- Sets the flow in a hose between a small pump and a vessel. One litre should take 30 to 90 seconds.
- About 0.2 bar of pressure is available across it.
- Joins two soft vinyl hoses, bore 10 and outside 15, each held by a ratchet clip 6 wide.
- It hangs freely in the hose line and may be fitted either way round.
- Clean water, with the odd speck of leaf.
- It has to come out for cleaning.
- Quantity: three a year.

At 0.2 bar, water leaves an opening at √(2 × 20,000 / 1,000) = 6.3 m/s. A bore of 2.5 mm has 4.9 mm², and with a discharge factor of 0.65 to 0.8 it passes 20 to 25 mL/s. A litre then takes 40 to 50 s, to be confirmed by test. The narrow part is only about 5 mm long, between 7 mm bores from both ends, so a speck is easily pushed out.

Each end is a 22 mm barb, 10 in diameter with two ridges of 10.6. That stretches the hose slightly and leaves room for its clip. A collar, 16 across and 20 long, stops both hoses and gives fingers a grip.

It is turned from acetal, which stays smooth in water. The collar also serves the lathe, which holds it while the second barb is cut. Both ends are alike, so it can't be fitted wrongly.

The part in FreeCAD (millimetres):

```python
"""Restrictor."""

import math
import FreeCAD as App
import Part
from FreeCAD import Vector

BARB_L = 22
BARB_D = 10
BARB_RIDGE = 10.6
BARB_BORE = 7
COLLAR_D = 16
COLLAR_L = 20
ORIFICE_D, ORIFICE_L = 2.5, 4  # about 20 mL/s
POINT = 0.5 / math.tan(math.radians(59))  # length of a drill's point, in diameters


def drilled(d, depth, z):
    """A blind hole down from z, ending in the drill's point."""
    bore = Part.makeCylinder(d / 2, depth, Vector(0, 0, z - depth))
    point = Part.makeCone(0, d / 2, POINT * d, Vector(0, 0, z - depth - POINT * d))
    return bore.fuse(point)


def section(points):
    corners = [Vector(x, 0, z) for x, z in points]
    return Part.Face(Part.makePolygon(corners + corners[:1]))


def barb_outline(z):
    """Radius and height along a hose barb for a 10 mm bore, from its root at z to its tip."""
    r, ridge = BARB_D / 2, BARB_RIDGE / 2
    return [(r, z), (r, z + 11), (ridge, z + 11.6), (r, z + 16.4), (ridge, z + 17), (r - 0.5, z + BARB_L)]


half = [(COLLAR_D / 2, COLLAR_L / 2), *barb_outline(COLLAR_L / 2)]
end = COLLAR_L / 2 + BARB_L
outline = section([(0, -end), *[(r, -z) for r, z in reversed(half)], *half, (0, end)])
restrictor = outline.revolve(Vector(0, 0, 0), Vector(0, 0, 1), 360)

orifice = Part.makeCylinder(ORIFICE_D / 2, 2 * end, Vector(0, 0, -end))
upper = drilled(BARB_BORE, end - ORIFICE_L, end)
lower = upper.rotated(Vector(0, 0, 0), Vector(1, 0, 0), 180)
restrictor = restrictor.cut(orifice).cut(upper).cut(lower)

result = restrictor.removeSplitter()
Part.show(result)
```
